A toy-sized wheel drive has a housing split along its middle; this is the half facing the car's centre. Sizes are from the axle, x toward the motor, and depths from the split.
- The axle's 7 mm journal turns in it, 8 to 10 mm deep, with about 6 N on it. The axle also has a 9.2 mm thrust collar, 7.05 to 7.85 mm deep, and carries a gear of 17.4 mm that reaches 0.8 mm deep.
- A fixed 2 mm pin at x 12 reaches 8.2 mm deep. On it runs a crown gear of 18.2 mm, its back 4.5 mm deep.
- A pinion of 6.25 mm lies on the split from x 17.5 to 21.5. It pushes the crown gear deeper, out of mesh, and enters from the motor's side.
- The motor is 20 mm round with flats 15 mm apart; its face is at x 27.
- A strap with windows 5.6 mm wide hooks on at x 33.
- Two M3 screws pass at x 20.6, 17.5 mm apart, into a bracket whose face is 9.4 mm deep.
- The other half brings two 2 mm tapping screws at x 23.9, 10.6 mm apart, which reach 6.6 mm deep, and two 1.6 mm pegs at x -8.4, 16.8 mm apart, which reach 2 mm deep.
- 8,000 a year, indoors, lightly greased.

At 8,000 a year an injection mould is justified, and ABS holds its size well enough for bores and takes tapping screws. The gear room's outer walls are 1.4 mm; the neck's are 1.1 mm at the round sides and 1.2 mm at the flat. The gear room, bores and half of the motor's seat open toward the split. The room has 0.6° of draft; the journal's bore has none.

The journal runs directly in a 7.2 mm bore. A low boss outside lengthens the bore to 2 mm, of which 1.7 mm bears and the rest is lead-in. With 6 N on it, the pressure is about 0.5 MPa, so no bush is needed.

A boss rises to the crown gear's back and holds its pin. The boss alone would let the gear tip away where the pinion pushes, so a small pad stands behind the mesh at x 19.8, only 0.05 mm from the gear.

The pinion goes in with the motor through a 6.6 mm bore. The motor sits in a neck with 0.2 mm of play, and a lug 4.4 mm square and 1.8 mm high takes the strap.

The model, in FreeCAD:

```python
"""Inner gearbox half."""

import math

import FreeCAD as App
import Part
from FreeCAD import Vector

BOX_H, BOX_W, BOX_WALL, BOX_CORNER_R = 22.6, 18.8, 1.4, 4.5
BOX_FRONT, NECK_END, NECK_W = 25.8, 38.3, 17.6
BOX_INSIDE = BOX_W / 2 - BOX_WALL
DRAFT = 0.6
TAIL_X, TAIL_W, TAIL_T, TAIL_HOLE_X, TAIL_HOLE_D = -16.5, 5.4, 2.6, -13.9, 2.6
LUG_X, LUG_SIZE, LUG_H = 33, 4.4, 1.8
MOUNT_X, MOUNT_PITCH, MOUNT_D = 20.6, 17.5, 3.15
CASE_SCREWS = [(23.9, 5.3), (23.9, -5.3)]
ROOM_SHOULDER, THROAT_X, THROAT_W, PINION_BORE = (17.9, 7.8), 22.2, 6.8, 6.6
ROOM_CORNER_R, FLOOR_R = 1, BOX_WALL / 2
PEGS = [(-8.4, 8.4), (-8.4, -8.4)]
PEG_D = 1.6
JOURNAL_D = 7
RUN_PLAY = 0.2
SLIP = 0.05
LEAD_IN = 0.3
PIN_D = 2
IDLER_PIN = (-8.2, 9.8)
MODULE = 0.5
WHEEL_TEETH = 33
SMALL_TEETH = 15
IDLER_X = MODULE * (WHEEL_TEETH + SMALL_TEETH) / 2
CROWN_PAD_R = 7.8
CROWN_BACK = -4.5
MOTOR_X = 27
MOTOR_D = 20
MOTOR_FLATS = 15
LUG_CORNER_R = 0.6
INNER_R = BOX_H / 2 - BOX_WALL
SLOPE = math.tan(math.radians(DRAFT))
UP, DOWN = Vector(0, 0, 1), Vector(0, 0, -1)


def mirrored(half):
    """An outline from its half on one side of the first axis."""
    return half + [(x, -y, r) for x, y, r in reversed(half)]


def line(a, b):
    return Part.LineSegment(a, b).toShape()


def rounded(corners, z):
    """The edges of an open path at z; each corner between its ends is (x, y, radius)."""
    points = [Vector(x, y, z) for x, y, r in corners]
    edges, start = [], points[0]
    for i in range(1, len(points) - 1):
        p, r = points[i], corners[i][2]
        u = (points[i - 1] - p).normalize()
        v = (points[i + 1] - p).normalize()
        half_angle = u.getAngle(v) / 2
        reach = r / math.tan(half_angle)
        middle = p + (u + v).normalize() * (r / math.sin(half_angle) - r)
        a, b = p + u * reach, p + v * reach
        edges += [line(start, a), Part.Arc(a, middle, b).toShape()]
        start = b
    return edges + [line(start, points[-1])]


def box_outline(z):
    """The outside of the box at z, drawn in by the draft."""
    inset = z * SLOPE
    x, y = BOX_FRONT - inset, BOX_H / 2 - inset
    edges = rounded(mirrored([(x, y, 0), (-y, y, BOX_CORNER_R - inset)]), z)
    return Part.Wire(edges + [line(Vector(x, -y, z), Vector(x, y, z))])


def room_outline(z):
    """The wall of the gear room at z, drawn in by the draft."""
    inset = z * SLOPE
    r = INNER_R - inset
    shoulder_x, shoulder_y = ROOM_SHOULDER
    angle = math.atan2(shoulder_y - THROAT_W / 2, THROAT_X - shoulder_x)
    convex, concave = ROOM_CORNER_R - inset, ROOM_CORNER_R + inset
    walls = [
        (0, r, 0),
        (shoulder_x - inset, r, convex),
        (shoulder_x - inset, shoulder_y - inset * math.tan(math.pi / 4 - angle / 2), concave),
        (THROAT_X - inset * math.tan(angle / 2), THROAT_W / 2 - inset, concave),
        (BOX_FRONT - BOX_WALL - inset, THROAT_W / 2 - inset, convex),
    ]
    end = Part.Arc(Vector(0, -r, z), Vector(-r, 0, z), Vector(0, r, z)).toShape()
    return Part.Wire(rounded(mirrored(walls), z) + [end])


def flatted(d, flats, x):
    """A circle across the x axis with two flats, which face along z."""
    r, h = d / 2, flats / 2
    w = math.sqrt(r * r - h * h)
    a, b, c, e = Vector(x, w, -h), Vector(x, w, h), Vector(x, -w, h), Vector(x, -w, -h)
    return Part.Wire([
        Part.Arc(a, Vector(x, r, 0), b).toShape(),
        line(b, c),
        Part.Arc(c, Vector(x, -r, 0), e).toShape(),
        line(e, a),
    ])


def cored_hole(d, depth, at):
    """A hole of d at its far end, which widens toward the seam."""
    return Part.makeCone(d / 2 + depth * SLOPE, d / 2, depth, Vector(at[0], at[1], 0), UP)


def lead_in(d, z, x=0):
    """The chamfer on the mouth, at z, of a bore that runs up from there."""
    return Part.makeCone(d / 2 + LEAD_IN, d / 2, LEAD_IN, Vector(x, 0, z), UP)


def gearbox_half():
    """What both halves share; the seam is z = 0."""
    can_d, can_flats = MOTOR_D + RUN_PLAY, MOTOR_FLATS + RUN_PLAY
    mouth_x = NECK_END - LEAD_IN

    # its floor has draft, and meets the can at the flat
    can = Part.Face(flatted(can_d, can_flats, BOX_FRONT)).extrude(Vector(mouth_x - BOX_FRONT, 0, 0))
    mouth = Part.makeLoft([
        flatted(can_d, can_flats, mouth_x),
        flatted(can_d + 2 * LEAD_IN, can_flats + 2 * LEAD_IN, NECK_END),
    ], True, True)
    keep = Part.makeBox(20, 40, 40, Vector(MOTOR_X, -20, MOTOR_FLATS / 2 - 20))
    keep.rotate(Vector(MOTOR_X, 0, MOTOR_FLATS / 2), Vector(0, 1, 0), DRAFT)
    seat = can.fuse(mouth).common(keep)

    room = Part.makeLoft([room_outline(0), room_outline(BOX_INSIDE)], True, True)
    room = room.makeFillet(FLOOR_R, [e for e in room.Edges if e.CenterOfMass.z > BOX_INSIDE - 0.01])

    box = Part.makeLoft([box_outline(0), box_outline(BOX_W / 2)], True, True)

    neck = Part.Face(flatted(BOX_H - 0.2, NECK_W, BOX_FRONT - 1)).extrude(Vector(NECK_END - BOX_FRONT + 1, 0, 0))
    neck = neck.common(Part.makeBox(NECK_END + 1, BOX_H, NECK_W, Vector(0, -BOX_H / 2, 0)))

    tail = Part.makeBox(-TAIL_X - INNER_R, TAIL_W, TAIL_T / 2, Vector(TAIL_X, -TAIL_W / 2, 0))
    tail = tail.makeFillet(1.2, [
        e for e in tail.Edges
        if e.BoundBox.ZLength > TAIL_T / 4 and e.CenterOfMass.x < TAIL_X + 0.01
    ])
    tail = tail.cut(Part.makeCylinder(TAIL_HOLE_D / 2, TAIL_T, Vector(TAIL_HOLE_X, 0, -TAIL_T / 4)))

    lug = Part.makeBox(LUG_SIZE, LUG_SIZE, LUG_H, Vector(LUG_X - LUG_SIZE / 2, -LUG_SIZE / 2, NECK_W / 2))
    lug = lug.makeFillet(LUG_CORNER_R, [e for e in lug.Edges if e.BoundBox.ZLength > LUG_H / 2])

    journal = Part.makeCylinder(JOURNAL_D / 2 + BOX_WALL, 0.6, Vector(0, 0, BOX_W / 2))
    half = box.multiFuse([neck, tail, lug, journal]).removeSplitter()

    # gear room, motor seat and core-outs
    half = half.cut(room)
    core_h = BOX_INSIDE - 1.5
    for y in (8.6, -8.6):
        half = half.cut(Part.makeCone(1.2, 1.2 - core_h * SLOPE, core_h, Vector(24.4, y, 0), UP))
    half = half.cut(seat)
    half = half.cut(Part.makeCylinder(PINION_BORE / 2, MOTOR_X - THROAT_X, Vector(THROAT_X, 0, 0), Vector(1, 0, 0)))
    half = half.cut(Part.makeCylinder((JOURNAL_D + RUN_PLAY) / 2, BOX_W))
    half = half.cut(lead_in(JOURNAL_D + RUN_PLAY, BOX_INSIDE))
    for y in (-MOUNT_PITCH / 2, MOUNT_PITCH / 2):
        half = half.cut(cored_hole(MOUNT_D, BOX_W / 2, (MOUNT_X, y)))
    return half.removeSplitter()


half, seat = gearbox_half(), -CROWN_BACK

# seat of the crown gear and its pin
seat_h = BOX_INSIDE - seat
crown_seat = Part.makeCone(2.2, 2.2 - seat_h * SLOPE, seat_h, Vector(IDLER_X, 0, BOX_INSIDE), DOWN)
# a pad behind the mesh keeps the crown gear from tipping away
pad_h = BOX_INSIDE - seat - SLIP
pad = Part.makeCone(0.8, 0.8 - pad_h * SLOPE, pad_h, Vector(IDLER_X + CROWN_PAD_R, 0, BOX_INSIDE), DOWN)
half = half.multiFuse([crown_seat, pad]).removeSplitter()

half = half.cut(Part.makeCylinder((PIN_D + SLIP) / 2, -IDLER_PIN[0], Vector(IDLER_X, 0, 0)))
half = half.cut(lead_in(PIN_D + SLIP, seat, IDLER_X))
for at in CASE_SCREWS:
    half = half.cut(cored_hole(1.5, 7.6, at))
for at in PEGS:
    half = half.cut(cored_hole(PEG_D, 5, at))

result = half.removeSplitter()
Part.show(result)
```
